- Circulates hot air in an oven: draws it in along the shaft and throws it outward into a flat duct.
- Positions are along the shaft from the duct's rear wall.
- The duct's suction plate lies at 30 mm, with a 90 mm round inlet on the shaft's axis.
- A turned hub is fitted from the inlet side. Its 14 mm spigot enters the wheel, and its shoulder sits at 6 mm.
- A flat ring, 152 mm outside, 90 mm inside and 1 mm thick, lies on the blades' free edges.
- Speed 2,800 rpm, either way up to the designer; the motor gives 40 W.
- Air to 250 °C with water vapour, for long continuous runs.
- The finished wheel must be balanced.
- 1,000 wheels a year.

Separate blades would each need placing and welding, so I cut disc and blades from one sheet and turn the blades up. Laser and brake suit 1,000 a year, and 1 mm 304 stands the hot vapour.

The disc is 152 mm across, like the ring. Eight straight radial blades, 21 mm high, run from 40 to 70 mm radius. Their inner ends reach 5 mm into the 90 mm inlet to catch the incoming air. With disc and ring the wheel is 22 mm thick, which leaves 5 mm to the rear wall and 3 mm to the suction plate.

Each blade is folded with a 1 mm inside radius out of a notch that is open at the rim, so a mandrel can reach in.

A blade weighs about 5 g and pulls outward with 0.005 × 0.055 × 293² = 24 N. That force acts about 10 mm off the disc and would bend it, so the ring ties the free edges. The 14.1 mm bore centres the hub's spigot.

CAD program (CadQuery, mm):

```python
"""Blower wheel. z = 0 is the disc's rear face, 5 mm from the duct's rear wall; +z points to the inlet."""

import cadquery as cq

T = 1
STRAP = 1.5
WHEEL_D = 152
BLADES = 8
BLADE_ROOT = 40
BLADE_TIP = 70
BLADE_H = 21
SPIGOT_D = 14

# Sheet folded square; the inside radius is one thickness
blade = (
    cq.Workplane("YZ", origin=(BLADE_ROOT, 0, 0))
    .moveTo(-3 * T, 0)
    .lineTo(-2 * T, 0)
    .tangentArcPoint((0, 2 * T), relative=False)
    .lineTo(0, BLADE_H)
    .lineTo(-T, BLADE_H)
    .lineTo(-T, 2 * T)
    .tangentArcPoint((-2 * T, T), relative=False)
    .lineTo(-3 * T, T)
    .close()
    .extrude(BLADE_TIP - BLADE_ROOT)
)

window = (
    cq.Workplane("XY")
    .box(BLADE_ROOT, BLADE_H + 3 * T, T, centered=False)
    .translate((BLADE_ROOT - STRAP, -3 * T, 0))
)

wheel = (
    cq.Workplane("XY")
    .circle(WHEEL_D / 2)
    .circle(SPIGOT_D / 2 + 0.05)
    .extrude(T)
)
for i in range(BLADES):
    angle = i * 360 / BLADES
    wheel = wheel.cut(window.rotate((0, 0, 0), (0, 0, 1), angle))
    wheel = wheel.union(blade.rotate((0, 0, 0), (0, 0, 1), angle))

result = wheel
```
